Six coil circuits of a three-phase motor meet at one common point, and this conductor is that point. Angles and radii are from the motor's axis.

- It joins six upright wire ends of 1.8 mm, at radius 72.75 mm and at 38.7, 81.3, 158.7, 201.3, 278.7 and 321.3°. They come from the inside and are welded.
- Each carries 16.5 A continuously. The phases follow in the order U, V, W, U, V, W, and the six currents sum to zero.
- It lies between two flat insulating films, radius 77 to 87.3 mm, and needs about 1.5 mm of margin to their outer edge.
- A comb at radius 74.8 to 76.8 mm leaves a 5.3 mm gap at each wire.
- No outside lead connects here.
- 3,000 a year.

Since the six wires are spread right round the motor, I close the conductor into a full ring. It keeps its shape in handling and gives every current two ways to go.

No stretch carries more than one coil's 16.5 A, because the phases cancel in turn. A band 5 mm wide in 1 mm copper therefore runs at 3.3 A/mm² or less. It lies between radius 80.5 and 85.5 mm, 1.8 mm inside the film's outer edge.

Six arms, 5 mm wide, pass the comb and hold the ring at its angle. Each ends in a fork that opens to 4 mm toward the axis and closes to the wire's 1.8 mm, so all six wires can be bent outward into place before any is welded.

The part is flat and only 3,000 are needed, so laser cutting from sheet avoids a stamping die.

The part in CadQuery (millimetres):

```python
"""Star bar."""

import math
import cadquery as cq

TEETH = 12
STATOR_SQUEEZE = 0.09  # each stator tooth, and its wires with it, is drawn so far inward, since the shrunk-on housing squeezes it
TOOTH_ANGLE = 360 / TEETH
WIRE_D = 1.8
WIRE_AT = (72, 11)
WINDING = "UuvVWwuUVvwW"  # phase of each tooth; a small letter is a coil connected the other way round
PAIRS = range(0, TEETH, 2)  # the coil on each of these teeth is in series with the next
BAR_R0 = 80.5
BAR_R1 = 85.5
BAR_T = 1
BAR_TAB_W = 5
FORK_TIP, FORK_SLOT, FORK_MOUTH = 69.8, WIRE_D, 4


def coil_end(tooth, way):
    """The angle of a coil's start (way 1) or finish (way -1)."""
    side = math.degrees(math.atan2(WIRE_AT[1], WIRE_AT[0]))
    return tooth * TOOTH_ANGLE + way * (side if WINDING[tooth].isupper() else -side)


tabs = [coil_end(k + 1, -1) for k in PAIRS]

wire_r, middle = math.hypot(*WIRE_AT) - STATOR_SQUEEZE, (BAR_R0 + BAR_R1) / 2
fork = (
    cq.Workplane("XY")
    .moveTo(middle, BAR_TAB_W / 2)
    .lineTo(FORK_TIP, BAR_TAB_W / 2)
    .lineTo(FORK_TIP, FORK_MOUTH / 2)
    .lineTo(wire_r - 1, FORK_SLOT / 2)
    .lineTo(wire_r, FORK_SLOT / 2)
    .threePointArc((wire_r + FORK_SLOT / 2, 0), (wire_r, -FORK_SLOT / 2))
    .lineTo(wire_r - 1, -FORK_SLOT / 2)
    .lineTo(FORK_TIP, -FORK_MOUTH / 2)
    .lineTo(FORK_TIP, -BAR_TAB_W / 2)
    .lineTo(middle, -BAR_TAB_W / 2)
    .close()
    .extrude(BAR_T)
)
bar = cq.Workplane("XY").circle(BAR_R1).circle(BAR_R0).extrude(BAR_T)
for angle in tabs:
    bar = bar.union(fork.rotate((0, 0, 0), (0, 0, 1), angle))

result = bar
```
